The wrist of a robot arm joins its sixth drive to its seventh; this is its main structural half, 300 a year, and a lighter second half closes it at the plane z = 0. Take the sixth axis as z. That drive's output seats at z = 16 with a 53 mm spigot, six M3 threads on a 40 mm circle and a 3 mm pin on that circle toward −y; behind it the drive is 73 mm across, and the forearm begins at z = −15. The seventh axis runs along y through x = 88, z = 0. Its drive is 73 mm across and has, at y = −38, a groove 66 mm across at its root with flanks leaning 30 degrees, and two 10 mm keys; the tool flange begins at y = −52. A keypad closes the far end, near y = 75, and a soft cap, glued on at z = 30, closes the top over the sixth drive with a lid that snaps into it. Cables pass from drive to drive. Either joint can give 12 N m, people touch the outside, and the tool and its load weigh 3 kg.

A hollow, rounded body with two crossing seats suits investment casting in A356, with walls of about 4 mm. Only the seats, holes and parting are machined.

The barrel round the sixth axis stays whole in this half, although the rest is split at z = 0. The sixth drive then bolts to an unbroken ring with a 5 mm floor. Six screws carry 12 N m with 12 / (6 × 0.02) = 100 N each, and a reamed hole takes the pin. The screws are reached through the barrel's open top. A 28 mm hole in the floor passes the cables.

The seventh drive lies in half a seat, whose rib wedges into the drive's groove. The parting stops 0.1 mm short of the middle, so the clamp screws pull on the rib and not on the parting faces. Milled pockets take the keys. Four M3 clamp points surround the drive, two beside its groove and two near the keypad, with their head recesses cast in. Closed all round, the two recesses beside the groove would leave outer lips only 0.7 and 1.5 mm thick at the foot, and the one at x = 119 near the keypad a lip of 2.5 mm. All three lips would run out to a sharp edge: they would not cast soundly, and hands could meet them. So these three recesses are open to the side, 6 mm wide, from the screw seat at z = 12 upward. The one at x = 51 opens toward the barrel, so its opening ends at x = 45: that clears the lip, whose outside would be at x = 45.7, and just passes the barrel. A longer cut would run into the barrel's 4 mm wall, and one as wide as the recess, 7.5 mm, would take 0.7 mm off it.

The model, in build123d:

```python
"""Wrist housing."""

import math
from bisect import bisect
from functools import cache
from itertools import accumulate
from types import SimpleNamespace as Sizes
from build123d import *

WRIST_OFFSET = 88
WALL, GAP = 4, 0.5  # shell wall; half the gap at a joint
WRIST_SEAM = 15
FLANGE_SEAM = 52
WRIST_ROWS = [((44, -60), (132, -60), (-44, 44)), ((44, -45), (132, -45), (-44, 44)), ((44, -28), (130, -28), (-42, 42)),
              ((40, -11), (133, -11), (-45, 45), 52, 55, 55), ((26, 14), (131, 14), (-43, 43), 59, 50, 55),
              ((12, 38), (128, 38), (-41, 41), 65, 44, 55), ((32, 53), (127, 51), (-40, 40), 59, 48, 55),
              ((47, 68), (125, 60), (-38, 38), 52, 56, 55), ((52, 81), (123, 67), (-37, 37), 50, 60, 55)]
WRIST_RADIUS, WRIST_COLLAR, WRIST_PILOT, WRIST_PLAY = 44, 46, 2, 0.08
NOSE_TIP, NOSE_RIM, NOSE_LEAN = 60, 30, 4  # the wrist's barrel runs out in a nose toward the last axis
CLAMP_GRIP, CLAMP_BORE, SLEEVE_D = 12, 7.5, 4  # a clamp screw's seat from the parting, its counterbore, its threaded sleeve
BOSS = [(0, 4.6), (10, 6.4), (60, 7.4)]  # height above the parting, radius
BLOCK = (10, 7.5, 16)  # insert block: across the parting, radial, axial
BLOCK_HOLE, BLOCK_CORNER = 4, 2.2  # its hole, from the groove's root; the corners of its pocket
FLANK, WEDGE = math.tan(math.radians(30)), 0.01  # each flank of a rib gives this much as the screws wedge it
PARTING = 0.1  # each half ends this far short of the link's middle, so that the screws draw on the ribs alone
WRIST_BOSSES = [(119, 50), (46, 52)]
SMALL = Sizes(
    name="Small", gear=14, ratio=100, rated=7.8, peak=12, motor_amps=1.5, motor_torque=0.2,
    groove=14, band=6.5, root=33, tip=36.5, groove_half=2.5, waist=((28.5, -0.5), (22, -4.5)),
    spline_r=25, spline=(3.6, 9.6), spline_circle=22, spline_count=6, spline_screw=10, cup_r=17.8, boss=(-8.4, -6), wave=(3, 9),
    race_in=20, race_out=25.5, race_width=5, neck_end=-22.5, sleeve=(11.6, 12.5), seal_r=16,
    screw=2.5, count=8, ring_circle=29.5, ring_thick=4, ring_screw=16, flange_screw=8,
    hub_screw=2, hub_circle=9.3, hub_r=11.2, hub_thick=4, abutment=2, cup_screw=8, floor_screw=6, dowel=(2, 6),
    twist_r=7.2, floor=(-31, -28), tube=(5, 6), bundle=2.6,
    cone=[(26.5, -31)], hollow=[(14, -28), (14, -24), (23.5, -24)],
    ball="6803", shaft_r=8.5, ball_mid=9.95, ball_r=13, ball_width=5, ball_z=12,
    stator_r=22.2, rotor_r=13.5, iron=(21.5, 29.5), winding=(18, 33), motor_r=25.5, motor_top=38,
    star_r=21.7, star_z=33.7, star_thick=1.52, pin_circle=19.8, spring=(19, 25, 50), pole=1.28, magnet_r=14.5, post_circle=21.5, board_r=33,
    grams=Sizes(spline=44, cup=16, wave=33, race_in=14, race_out=16, stator=55, rotor=18))
EDGE = 0.3
OUTPUT_CIRCLE, OUTPUT_COUNT = 20, 6  # screws by which a small drive carries the wrist or the flange
OUTPUT_DOWEL = (3, 10)
OUTPUT_DOWEL_ANGLE = 90
X, Y, Z = Vector(1, 0, 0), Vector(0, 1, 0), Vector(0, 0, 1)
CUT = Mode.SUBTRACT
PITCH = {2: 0.4, 2.5: 0.45, 3: 0.5, 4: 0.7, 5: 0.8, 6: 1, 8: 1.25}
CLEAR = {2: 2.2, 2.5: 2.7, 3: 3.4, 4: 4.5, 6: 6.6, 8: 9}


def block(x0, x1, y0, y1, z0, z1, r=0, along=Axis.Z):
    """A box between its faces, with the edges along one axis (or all, with None) rounded."""
    box = Solid.make_box(abs(x1 - x0), abs(y1 - y0), abs(z1 - z0), Plane((min(x0, x1), min(y0, y1), min(z0, z1))))
    return box.fillet(r, box.edges().filter_by(along) if along else box.edges()) if r else box


def rod(a, b, d):
    a, b = Vector(a), Vector(b)
    return Solid.make_cylinder(d / 2, (b - a).length, Plane(a, z_dir=b - a))


def polar(r, angle, z=0):
    return Vector(r * math.cos(math.radians(angle)), r * math.sin(math.radians(angle)), z)


def spaced(count, first=0):
    return [first + 360 * k / count for k in range(count)]


def broken(profile, edge=EDGE):
    """The half section of a turned piece, anticlockwise, with its outside corners chamfered."""
    points = [Vector(p) for p in profile]
    if sum(a.cross(b).Z for a, b in zip(points, points[1:] + points[:1])) < 0:
        points.reverse()
    out = []
    for a, b, c in zip(points[-1:] + points, points, points[1:] + points[:1]):
        u, v = (b - a).normalized(), (c - b).normalized()
        size = min(edge, 0.4 * (b - a).length, 0.4 * (c - b).length)
        out += [b - u * size, b + v * size] if edge and b.X and u.cross(v).Z > 0.95 else [b]
    return [(p.X, p.Y) for p in out]


def spun(profile, edge=EDGE):
    return Solid.revolve(Face(Wire.make_polygon([(r, 0, z) for r, z in broken(profile, edge)])), 360, Axis.Z)


def hole(at, along, d, depth, kind="drill"):
    """kind: drill, ream and tap run through; blind tap, blind ream and flat (a counterbore) end at depth."""
    return Sizes(at=Vector(at), along=Vector(along), d=d, depth=depth, kind=kind)


def drill(holes):
    tools = []
    for h in holes:
        steps = [(0, -0.01), (h.d / 2, -0.01), (h.d / 2, h.depth)]
        if h.kind == "blind tap":
            steps += [((h.d - PITCH[h.d]) / 2, h.depth + z) for z in (0, 3 * PITCH[h.d])]
        if h.kind == "blind ream":
            steps += [(h.d / 2 - 0.1, h.depth + z) for z in (0, 1)]
        tools.append(Plane(h.at, z_dir=h.along).location * Rot(0, 0, 20) * spun([*steps, (0, steps[-1][1])], 0))
    if tools:
        add(tools, mode=CUT)


def finished(builder):
    return Part(builder.part.solids())


def fair_rows(rows, count):
    """Rows at even steps, on fair curves through the given ones."""
    flat = [(*r[0], *r[1], *r[2], *(r[3:] or (50, 55, 55))) for r in rows]
    steps = [(math.dist(a[:2], b[:2]) + math.dist(a[2:4], b[2:4])) / 2 for a, b in zip(flat, flat[1:])]
    rates = [[(v - u) / h for u, v in zip(a, b)] for a, b, h in zip(flat, flat[1:], steps)]
    slopes = [rates[0], *([(p + q) / 2 if p * q else 0 for p, q in zip(a, b)] for a, b in zip(rates, rates[1:])), rates[-1]]
    run, out = [0, *accumulate(steps)], []
    for i in range(count):
        s = run[-1] * i / (count - 1)
        k = min(bisect(run, s), len(steps)) - 1
        t, h = (s - run[k]) / steps[k], steps[k]
        out.append([(1 + 2 * t) * (1 - t) ** 2 * a + t * (1 - t) ** 2 * h * p + t * t * (3 - 2 * t) * b + t * t * (t - 1) * h * q
                    for a, b, p, q in zip(flat[k], flat[k + 1], slopes[k], slopes[k + 1])])
    for _ in range(2):
        out = [out[0], *([(u + 2 * v + w) / 4 for u, v, w in zip(*three)] for three in zip(out, out[1:], out[2:])), out[-1]]
    return out


def row_points(row, view, seam, each=10):
    """Points round one section; view holds the two axes of the side view and the one across it."""
    au, av, bu, bv, w0, w1, widest, full_a, full_b = row
    points = []
    for i in range(4 * each):
        turn = math.pi / 2 * (seam + i / each)
        along, across = math.cos(turn), math.sin(turn)
        swell = 1 + ((full_b if along > 0 else full_a) - 55) / 190 * math.sin(2 * turn) ** 2
        f = widest / 100 + swell * along * (1 - widest / 100 if along > 0 else widest / 100)
        w = (w0 + w1) / 2 + (w1 - w0) / 2 * swell * across
        points.append(view[0] * (au + (bu - au) * f) + view[1] * (av + (bv - av) * f) + view[2] * w)
    return points


def sculpt(rows, view, grow=0.0, count=44, seam=1):
    """A smooth solid through the rows, its surface moved outward by grow."""
    grid = [row_points(row, view, seam) for row in fair_rows(rows, count)]
    first, around = grid[0], len(grid[0])
    way = math.copysign(1, (first[1] - first[-1]).cross(grid[1][0] - first[0]).dot(first[0] - first[around // 2]))
    net = []
    for i, ring in enumerate(grid):
        square = (ring[around // 4] - ring[0]).cross(ring[around // 2] - ring[0])
        points = []
        for j, point in enumerate(ring):
            along = grid[min(i + 1, count - 1)][j] - grid[max(i - 1, 0)][j]
            if i in (0, count - 1):
                along = square * square.dot(along)
            points.append(point + (ring[(j + 1) % around] - ring[j - 1]).cross(along).normalized() * way * grow)
        net.append(points + points[:1])
    side = Face.make_surface_from_array_of_points(net, tol=0.05, min_deg=3, max_deg=3)
    ends = [Face(Wire([edge])) for edge in side.edges() if (edge @ 0 - edge @ 1).length < 0.001]
    return Solid(Shell([side, *ends])).fix()


@cache
def wrist_skin(grow=0.0):
    return sculpt(WRIST_ROWS, (X, Y, Z), grow, 32, 3)


def nose_outline(grow, z):
    with BuildSketch(Plane.XY.offset(z)) as outline:
        top, tip = polar(WRIST_RADIUS + grow, 90 - NOSE_LEAN), NOSE_TIP + grow
        corner = top.Y - (tip - top.X) * math.tan(math.radians(NOSE_LEAN))
        with BuildLine():
            ThreePointArc(top, (-top.length, 0), (top.X, -top.Y))
            Polyline(top, (tip, corner), (tip, 8 - corner), (top.X, -top.Y))
        make_face()
        fillet(outline.vertices().group_by(Axis.X)[-1], 22 + grow * 0.7)
    return outline.sketch.face()


def seat(drive, at, inward, pull=X, reach=None):
    return Sizes(drive=drive, plane=Plane(at, x_dir=pull, z_dir=inward), reach=reach or drive.tip + 4.5)


WRIST_SEATS = [seat(SMALL, (WRIST_OFFSET, -FLANGE_SEAM, 0), Y, Z, 42)]


def rib_half(d, r):
    return d.groove_half + (r - d.root) * FLANK + WEDGE


def seat_rib(s, stock):
    d = s.drive
    crest, full = d.root + 0.5, rib_half(d, d.tip + 0.5)
    side = [(crest, rib_half(d, crest + 2 * stock)), (d.tip + 0.5 - 2 * stock, full), (s.reach, full + (s.reach - d.tip) / 30)]
    return s.plane.location * Rot(0, 0, 20) * spun([(r, d.groove - w) for r, w in side] + [(r, d.groove + w) for r, w in side[::-1]], 0)


def seat_screws(s, offset=None):
    return [s.plane.from_local_coords((0, way * (offset or s.drive.root + BLOCK_HOLE), s.drive.groove)) for way in (1, -1)]


def block_pockets(s):
    across, radial, axial = BLOCK[0] + 2 * PARTING, BLOCK[1] + 0.1, BLOCK[2] + 0.1
    d = s.drive
    return [s.plane.location * block(-across / 2, across / 2, way * (d.root - 4), way * (d.root + radial), d.groove - axial / 2, d.groove + axial / 2, BLOCK_CORNER, Axis.X) for way in (1, -1)]


def boss(at, pull=X):
    side = [(r, h) for h, r in BOSS]
    return Plane(at, z_dir=pull).location * Rot(0, 0, 20) * spun([(0, -side[-1][1]), *((r, -h) for r, h in side[:0:-1]), *side, (0, side[-1][1])], 0)


def clamp_holes(points, out, height=40):
    return [h for p in points for h in (hole(p, out, SLEEVE_D + 0.1, CLAMP_GRIP + 1), hole(Vector(p) + out * height, -out, CLAMP_BORE, height - CLAMP_GRIP, "flat"))]


def half_shell(link, out, beyond, seats, holes, stock, slots=(), milled=()):
    """One casting of a link: the hollow link less all that lies beyond its parting. The screws' recesses are cast."""
    cast_in = lambda h: h.kind == "flat" and h.along == -out
    recesses = [rod(h.at, h.at + h.along * h.depth, h.d) for h in holes if cast_in(h)] + list(slots)
    holes = [h for h in holes if not cast_in(h)]
    with BuildPart() as shell:
        add(link.wall)
        add(beyond, mode=CUT)
        add(recesses, mode=CUT)
        if not stock:
            add([*milled, *(pocket for s in seats for pocket in block_pockets(s))], mode=CUT)
            drill(holes)
    return finished(shell)


def hollowed(outside, room):
    return Sizes(outside=outside, room=room, wall=outside - room)


def parting_face(way, stock):
    return -way * stock if stock else way * PARTING


WRIST_FLOOR = -WRIST_SEAM - SMALL.floor[0]  # the face that bolts to the sixth drive
WRIST_SCREWS = [*seat_screws(WRIST_SEATS[0]), *(Vector(*p, 0) for p in WRIST_BOSSES)]
KEYPAD_PLANE = Plane((Vector(WRIST_ROWS[-1][0]) + Vector(WRIST_ROWS[-1][1])) / 2, x_dir=Vector(WRIST_ROWS[-1][1]) - Vector(WRIST_ROWS[-1][0]),
                     z_dir=Z.cross(Vector(WRIST_ROWS[-1][1]) - Vector(WRIST_ROWS[-1][0]))).offset(-1)


@cache
def wrist_link(stock=0):
    with BuildPart() as outside:
        add(wrist_skin())
        add([block(0, 200, GAP - FLANGE_SEAM, -99, -99, 99), KEYPAD_PLANE.location * block(-60, 60, -60, 60, 0, 20)], mode=CUT)
        extrude(nose_outline(0, NOSE_RIM), amount=-NOSE_RIM - 2)
        add(rod((0, 0, -20), (0, 0, 2), 2 * WRIST_RADIUS))
        add(rod((0, 0, GAP - WRIST_SEAM), (0, 0, -60), 2 * WRIST_COLLAR + 0.4), mode=CUT)
    with BuildPart() as room:
        add(wrist_skin(-WALL))
        add(spun([(0, -60), (WRIST_RADIUS + 6.5, -60), (WRIST_RADIUS + 6.5, 2), (WRIST_RADIUS - 1, 8), (WRIST_RADIUS - 1, WRIST_FLOOR + 5), (0, WRIST_FLOOR + 5)], 0), mode=CUT)
        add([seat_rib(WRIST_SEATS[0], stock), *(boss((*p, 0), Z) for p in WRIST_BOSSES)], mode=CUT)
        extrude(nose_outline(-WALL, WRIST_FLOOR + 5), amount=20)
        pilot, floor = SMALL.cone[0][0] + WRIST_PLAY - stock, WRIST_FLOOR - stock
        add(spun([(0, -25), (SMALL.tip + 3, -25), (SMALL.tip + 2, WRIST_FLOOR - WRIST_PILOT), (pilot, WRIST_FLOOR - WRIST_PILOT), (pilot, floor), (14, floor), (14, floor + 8), (0, floor + 8)], 0))
    return hollowed(outside.part, room.part)


def past_wrist(way, stock):
    barrel = rod((0, 0, -99), (0, 0, 9), 2 * WRIST_COLLAR + (0 if way > 0 else 0.8))
    side = block(-200, 200, -200, 200, parting_face(way, stock), -way * 90)
    return side - barrel if way > 0 else side + barrel


stock = 0

holes = clamp_holes(WRIST_SCREWS, Z, 36) + [hole(polar(OUTPUT_CIRCLE, a, WRIST_FLOOR), Z, CLEAR[3], 5.1) for a in spaced(OUTPUT_COUNT)]
holes.append(hole(polar(OUTPUT_CIRCLE, -OUTPUT_DOWEL_ANGLE, WRIST_FLOOR), Z, OUTPUT_DOWEL[0], 5.1, "ream"))

# They open three recesses to the side, so that no feather edge is left. The second ends at x = 45, just clear of the barrel.
slots = [block(p.X, end, p.Y - 0.4 * CLAMP_BORE, p.Y + 0.4 * CLAMP_BORE, CLAMP_GRIP, 36) for p, end in zip(WRIST_SCREWS, (140, 45, 140))]

result = half_shell(wrist_link(stock), Z, past_wrist(1, stock), WRIST_SEATS, holes, stock, slots)
```
